- Closes a quadcopter's front arm from below, holds its motor in place and carries a folding leg.
- Datum: rotor axis, z 0 at the underside, x toward the hinge, mm.
- Arm: its walls end at z 1.1, but round the tip they are cut back to z 6.9 to make room for this part: up to x 1.5, and up to x 5.9 on the leg's side. Pod 15 across; screw bosses end at z 4 at x 32 and 46, for 1.4 screws. Only a snap tongue comes lower at the tip; its barb, 0.35 proud, sits at z 1 to 1.3.
- The underside rises to z 4.8 at the root, where a hinge post up to 3.5 thick passes at x 63.
- Motor can 7 across, axis z 6.2, face at x 7. A foam pad, 8 x 4.4 x 2.4 and centred on x 12, presses it up with about 5 N when squeezed by a third.
- Leg: 3.3 thick, head 5.2 wide, turning on a 1.5 x 16 pin at x -3.7, y 6.45, z 3.1. The pin is grooved over the half that goes in last. The leg swings 81° to lie along the arm. Its forked head has grooves for both positions.
- Standing load on the leg is 0.2 N; landings add shocks.
- 300,000 a year.

Three jobs meet at the tip: pod, leg and snap. I mould the cover in ABS with a 1.1 mm floor and a rim round the pod, 6.9 mm high, to give the leg's pin something to sit in.

The leg runs in a slot 3.4 mm wide, 0.1 mm more than its thickness. On each wall of the slot a ridge 0.28 mm high drops into the fork's grooves, down and folded. The pin's hole is 1.46 mm, so it grips the 1.5 mm pin on both sides of the slot.

The pad sits on the floor at z 1.1, and the can's lowest line is at z 2.7. That leaves 1.6 mm for 2.4 mm of foam, a third squeezed. A frame of 1.1 mm ribs stiffens the floor against its 5 N, and a cross rib at x 6.9 stops the motor from creeping toward the gear.

Screw heads sink into counterbores that end at z 3.

The model, in build123d:

```python
"""Front left cover."""

import functools
import math
from build123d import *

WALL = 1.0
SKIN = 1.1  # arms, flat covers and thin rims
RIB = 0.9
DRAFT = 1.0
RIB_DRAFT = 0.6
PLAY = 0.2  # running fits, on the diameter
FAR = 120  # beyond any piece
SEAM_Z, REAR_SEAM_Z = 33, 23.1
FRONT_ARM = 63
FRONT_SWEEP = -23
REAR_ARM = 65
REAR_SWEEP = 20
FRONT_Z, REAR_Z = 28.2, 6.4  # underside of each pod
FRONT_POCKET, REAR_POCKET = (SEAM_Z, 40.2), (14.5, REAR_SEAM_Z)
END_PLAY = 0.2  # over each root, which a rubber ring holds down on its boss
ROOT_R = 3.6
POST_D = 3.4
ARM_W = 9.6
FRONT_ROOT = (FRONT_POCKET[0] - FRONT_Z, FRONT_POCKET[1] - END_PLAY - FRONT_Z)
REAR_ROOT = (REAR_POCKET[0] - REAR_Z, REAR_POCKET[1] - END_PLAY - REAR_Z)
FRONT_TOP = [(-10, 10.9), (8, 10.9), (38, FRONT_ROOT[1]), (70, FRONT_ROOT[1])]
FRONT_UNDER = [(-10, 0), (53, 0), (57.2, FRONT_ROOT[0]), (70, FRONT_ROOT[0])]
REAR_TOP = [(-10, 11.5), (10, 11.5), (52.5, 17.8), (56, REAR_ROOT[1]), (70, REAR_ROOT[1])]
REAR_UNDER = [(-10, 0), (16.5, 0), (53.5, 5.1), (57, REAR_ROOT[0]), (70, REAR_ROOT[0])]
POD_R, POD_H = 7.5, 12.1
BAND_R = 8.9  # the cover's rim round the pod, a full wall outside the snap tongues
REAR_TIP = (7.7, 6.5)  # the rear rim's reach, and the radius of its corners
FRONT_BAND, REAR_BAND = (1.5, 6.9), (0.5, 5.2)  # where it ends in x, and its height
FRONT_CATCHES, REAR_CATCHES = (190,), (122, 238)  # snap tongues round the pod
TONGUE_ARC, BARB, BARB_Z, BARB_PLAY = 26, 0.35, 1.3, 0.1
COVER_SCREWS, COVER_SEAT = (32, 46), 3
COVER_RAILS = (-2.2, 30, 3, 3.4)  # from x, to x, y, top
STUB_X, STUB_D, STUB_H = -5.5, 3.6, 4.2
SOLE = (-2.8, 16, 3.8, 0.6)  # under a rear motor: from x, to x, half width, height
LEG_PIVOT, LEG_Y = (-3.7, 3.1), 6.45
LEG_SLOT, LEG_SLOT_END, LEG_SLOT_H, BAND_Y = 3.4, -7.7, 5.85, 9.6
PIN_D = 1.5
PIN_TIP = 8.8
RIDGE_H, RIDGE_TOP, RIDGE_FLANK, RIDGE_FROM = 0.28, 0.2, 40, 1.3  # on each wall of the slot, from so far above the pin; it holds with about 15 N mm
MOTOR_X = 7
MOTOR_Z = 6.2
MOTOR_PLAY = (0.1, 0.2)
GRIP = 0.04
FRONT_NOSE, REAR_NOSE = 165, 195  # way from the hinge to the spring's nose, which lies past the hinge so that folding lifts it out
NOTCH_R = 2.9
NOTCH_FLOOR = 0.2
NOTCH_FLANK = 55
SMALL = 1.4
BOSS_D = 3.2


def slope(angle):
    return math.tan(math.radians(angle))


def whole(half):
    """An outline from its half on +x."""
    return [*half, *[(-x, y) for x, y in reversed(half)]]


def polar(centre, angle, along, across=0):
    """The point so far along a line from centre at that angle, and so far to the line's left."""
    c, s = math.cos(math.radians(angle)), math.sin(math.radians(angle))
    return centre[0] + along * c - across * s, centre[1] + along * s + across * c


def level(line, x):
    """Height of a polyline at x."""
    (x0, z0), (x1, z1) = next(pair for pair in zip(line, line[1:]) if x <= pair[1][0])
    return z0 + (z1 - z0) * (x - x0) / (x1 - x0)


def shifted(points, by, closed=True):
    """A polyline moved to its left; an anticlockwise outline shrinks."""
    n, moved = len(points), []
    for k, point in enumerate(points):
        sides = [(points[i % n], points[(i + 1) % n]) for i in (k - 1, k) if closed or 0 <= i < n - 1]
        normals = [Vector(a[1] - b[1], b[0] - a[0]).normalized() for a, b in sides]
        step = (normals[0] + normals[-1]) * by / (1 + normals[0].dot(normals[-1]))
        moved.append((point[0] + step.X, point[1] + step.Y))
    return moved


def outline(points, radius=0, inset=0):
    """A polygon with rounded corners (one radius, or one for each corner), inset all round."""
    radii = list(radius) if isinstance(radius, (list, tuple)) else [radius] * len(points)
    if sum(a[0] * b[1] - b[0] * a[1] for a, b in zip(points, [*points[1:], points[0]])) < 0:
        points, radii = points[::-1], radii[::-1]
    corners = shifted(points, inset)
    with BuildSketch() as sketch:
        Polygon(*corners, align=None)
        for k, r in enumerate(radii):
            a, b, c = (Vector(corners[(k + i) % len(corners)]) for i in (-1, 0, 1))
            if r:
                fillet(sketch.vertices().sort_by_distance(b)[0], r - math.copysign(1, (b - a).cross(c - b).Z) * inset)
    return sketch.face()


def tapered(points, z0, z1, radius=0, draft=DRAFT, inset=0, at=None):
    """A prism from z0 to z1 that narrows toward z1; it has the outline's size at z0, or at the height given."""
    at, way = z0 if at is None else at, math.copysign(1, z1 - z0)
    ends = [Pos(0, 0, z) * outline(points, radius, inset + (z - at) * way * slope(draft)) for z in (z0, z1)]
    return Solid.make_loft([end.outer_wire() for end in ends], ruled=True)


def corners(x0, x1, y0, y1):
    return [(x0, y0), (x1, y0), (x1, y1), (x0, y1)]


def rib(x0, x1, y0, y1, root, tip, radius=0, draft=RIB_DRAFT):
    """A drafted block that has these sizes at its tip."""
    return tapered(corners(x0, x1, y0, y1), root, tip, radius, draft, at=tip)


def peg(at, d, root, tip, draft=RIB_DRAFT):
    """A drafted boss, or the pin of a hole, of diameter d at its tip."""
    plane = Plane((*at, root), x_dir=(1, 0, 0), z_dir=(0, 0, tip - root))
    if not draft:
        return Solid.make_cylinder(d / 2, abs(tip - root), plane)
    return Solid.make_cone(d / 2 + abs(tip - root) * slope(draft), d / 2, abs(tip - root), plane)


def slab(profile, plane, radius=0):
    """A profile drawn right through, square to its plane."""
    return Solid.extrude(plane.offset(-FAR) * outline(profile, radius), plane.z_dir * 2 * FAR)


def under(line, plane=Plane.XZ, radius=0):
    """All that lies below a polyline."""
    return slab([*line, (line[-1][0], -FAR), (line[0][0], -FAR)], plane, [0, *[radius] * (len(line) - 2), 0, 0, 0])


def arm_bar(length, top, underside, wall=0):
    """An arm without its pod, or with wall the channel inside it."""
    half, root = ARM_W / 2, ROOT_R + underside[-1][1] * slope(DRAFT)
    end = length - 2.7 + wall if wall else length + root
    plan = [(0, -half), (length - 22, -half), (length - 8, -root), (end, -root), (end, root), (length - 8, root), (length - 22, half), (0, half)]
    with BuildPart() as bar:
        if wall:
            add(tapered(plan, -1, 20, inset=wall, at=0))
            add(under(shifted(top, -wall, False)), mode=Mode.INTERSECT)
        else:
            add(tapered(plan, -1, 20, [0, 30, 30, root - 0.1, root - 0.1, 30, 30, 0], at=0))
            add(under(top, radius=3), mode=Mode.INTERSECT)
            add(under(underside, radius=1.5), mode=Mode.SUBTRACT)
            for way, radius in ((1, 0.9), (-1, 0.6)):
                flats = [f for f in bar.faces() if way * f.normal_at().Z > 0.5]
                sides = [e for f in bar.faces() if abs(f.normal_at().Z - slope(DRAFT)) < 0.005 and f.center().X > 1 for e in f.edges()]
                fillet([e for f in flats for e in f.edges() if e in sides], radius)
    return bar.part


ALONG_Y = Plane(origin=(0, 0, 0), x_dir=(1, 0, 0), z_dir=(0, -1, 0))  # its x and y are the body's x and z; its z is -y
FRONT = dict(length=FRONT_ARM, top=FRONT_TOP, underside=FRONT_UNDER, band=FRONT_BAND, catches=FRONT_CATCHES)
REAR = dict(length=REAR_ARM, top=REAR_TOP, underside=REAR_UNDER, band=REAR_BAND, catches=REAR_CATCHES)
LEG_WALL = LEG_Y - LEG_SLOT / 2  # outer face of the wall beside the leg
LEG_RELIEF = 5.9  # the pod's skirt is cut away up to here for the folded leg


def arm_seam(underside):
    return shifted(underside, SKIN, False)


def pod(wall=0):
    return Solid.make_cone(POD_R - wall, POD_R - wall - (POD_H - wall) * slope(DRAFT), POD_H - wall)


def sector(profile, middle, arc):
    """A profile (radius, z) swept about the rotor axis."""
    with BuildPart() as part:
        with BuildSketch(Plane.XZ):
            Polygon(*profile, align=None)
        revolve(axis=Axis.Z, revolution_arc=arc)
    return part.part.rotate(Axis.Z, middle - arc / 2)


def catch_slot(angle):
    inner, outer = POD_R - RIB - 0.8, POD_R + BARB + BARB_PLAY
    return sector([(inner, -1), (outer, -1), (outer, BARB_Z + BARB_PLAY), (inner, BARB_Z + BARB_PLAY)], angle, TONGUE_ARC + 4)


@functools.cache
def arm_skin(front):
    kind = FRONT if front else REAR
    with BuildPart() as skin:
        add(pod())
        fillet(skin.edges().sort_by(Axis.Z)[0], 0.6)
        chamfer(skin.edges().sort_by(Axis.Z)[-1], 0.3)
        add(arm_bar(kind["length"], kind["top"], kind["underside"]))
    return skin.part


def boss_top(underside, x):
    return level(underside, x) + COVER_SEAT + WALL


def notch(hinge, angle, top, bottom):
    mouth = NOTCH_FLOOR + 1.3 * slope(NOTCH_FLANK)
    plan = [(NOTCH_R, NOTCH_FLOOR), (NOTCH_R, -NOTCH_FLOOR), (NOTCH_R + 1.3, -mouth), (NOTCH_R + 1.3, mouth)]
    return tapered([polar(hinge, angle, *corner) for corner in plan], top, bottom, draft=0.5, at=bottom)


def open_notch(front):
    """The way from the hinge to the notch that holds the arm open."""
    return (FRONT_NOSE - FRONT_SWEEP if front else REAR_NOSE - REAR_SWEEP) - 180


def ridge(start, end, grow=0):
    """The leg's detent ridge along y, about the pivot, on the slot's wall at +z; grown, its groove in the leg."""
    top = LEG_SLOT / 2 - RIDGE_H - grow
    section = [(RIDGE_TOP / 2, top), (RIDGE_TOP / 2 + 0.5 / slope(RIDGE_FLANK), top + 0.5)]
    return Solid.extrude(Plane.XZ.offset(-start) * outline(whole(section)), (0, end - start, 0))


def leg_slot():
    pivot = Location((LEG_PIVOT[0], LEG_Y, LEG_PIVOT[1]), (90, 0, 0))
    ridges = [pivot * Rot(0, turn, 0) * ridge(RIDGE_FROM, 4) for turn in (0, 180)]
    return tapered(corners(LEG_SLOT_END, 12, LEG_WALL, LEG_WALL + LEG_SLOT), -1, LEG_SLOT_H, draft=0.5, at=LEG_PIVOT[1]) - ridges


def pin_hole():
    """With a lead-in where the pin enters the rim."""
    return ALONG_Y * peg(LEG_PIVOT, PIN_D - GRIP, 25, -PIN_TIP, 0).fuse(peg(LEG_PIVOT, PIN_D + 0.4, 25, 7.9, 0), peg(LEG_PIVOT, PIN_D - GRIP, 7.9, 7.3, 20.1))


def cover_counterbores(underside):
    return [peg((x, 0), BOSS_D, -1, level(underside, x) + COVER_SEAT) for x in COVER_SCREWS]


@functools.cache
def cover(front):
    length, top, underside, (band_x, band_h), catches = (FRONT if front else REAR).values()
    tip, side, radii = (BAND_R + 0.05, BAND_Y, [BAND_R - 0.1, 0, 0, 2]) if front else (REAR_TIP[0], BAND_R, [REAR_TIP[1], 0, 0, REAR_TIP[1]])
    start, end, rail_y, rail_top = COVER_RAILS
    with BuildPart() as rim:
        add(tapered(corners(-tip, band_x - 0.05, -BAND_R, side), 0, band_h, radii, at=SKIN))
        ends = rim.edges().filter_by(lambda e: e.center().X < band_x - 0.5 and abs(e.tangent_at().Z) < 0.1)
        chamfer(ends.group_by(Axis.Z)[-1], 0.35)
        fillet(rim.edges().filter_by(lambda e: e.center().X < band_x - 0.5 and e.center().Z < 0.01), 0.3)
        flat = (-12, 12, LEG_WALL - SKIN - 0.05, 12) if front else (-12, SKIN + 0.1 - tip, -12, 12)  # the wall beside the leg, or at the tip
        add(peg((0, 0), 2 * POD_R + 0.04, band_h + 1, SKIN) - rib(*flat, 0, band_h + 2, draft=0.5), mode=Mode.SUBTRACT)
    with BuildPart() as inside:
        # A frame of ribs stiffens the cover under the motor's pad
        add([rib(start, end, y - SKIN / 2, y + SKIN / 2, 0, rail_top) for y in (rail_y, -rail_y)])
        add(rib(end - SKIN - 0.3, end - 0.3, -rail_y, rail_y, 0, rail_top))
        stop = MOTOR_X - MOTOR_PLAY[0]
        add(rib(stop - SKIN, stop, -rail_y, rail_y, 0, MOTOR_Z - 2.1))
        if front:
            add(rib(start + 0.3, LEG_RELIEF - 0.4, rail_y, LEG_WALL - 0.5, 0, rail_top))
            x, z = LEG_PIVOT
            add(rib(x - 1.8, x + 1.8, -12, -rail_y, 0, z + 1.8) & peg((0, 0), 2 * POD_R + 1, 0, band_h, 0))  # takes the grooves of the leg's pin
        add([peg((x, 0), 5.1, 0, boss_top(underside, x)) for x in COVER_SCREWS])
        add(under(shifted(underside, WALL / 2, False)), mode=Mode.SUBTRACT)
    with BuildPart() as part:
        add(arm_skin(front) & under(arm_seam(underside)))
        add([rim.part, inside.part])
        if front:
            add(rib(0, LEG_RELIEF - 0.1, LEG_WALL - SKIN, LEG_WALL + 0.3, SKIN, band_h, draft=0.5))
            add([leg_slot(), pin_hole(), rib(band_x - 0.05, 12, LEG_WALL - 0.02, 12, band_h + 1, LEG_SLOT_H - 0.5, draft=0)], mode=Mode.SUBTRACT)
        else:
            add(peg((STUB_X, 0), STUB_D, WALL / 2, -STUB_H, 2))
            fillet(part.edges().sort_by(Axis.Z)[0], 0.6)
            add(rib(SOLE[0], SOLE[1], -SOLE[2], SOLE[2], 0.2, -SOLE[3], 1, 20))
            # The spring's nose comes up through the root as the body is closed, on either side
            add([notch((length, 0), side * open_notch(False), REAR_ROOT[0] + 2, REAR_ROOT[0] - 1) for side in (1, -1)], mode=Mode.SUBTRACT)
            add(peg((STUB_X, 0), STUB_D - 2 * WALL, SKIN, SKIN - STUB_H), mode=Mode.SUBTRACT)
        add([*[catch_slot(angle) for angle in catches], *cover_counterbores(underside)], mode=Mode.SUBTRACT)
        add([peg((x, 0), SMALL + 0.2, 0, 12, 0) for x in COVER_SCREWS] + [peg((length, 0), POST_D + PLAY, 0, 20, 0)], mode=Mode.SUBTRACT)
    return part.part


result = cover(True)
```
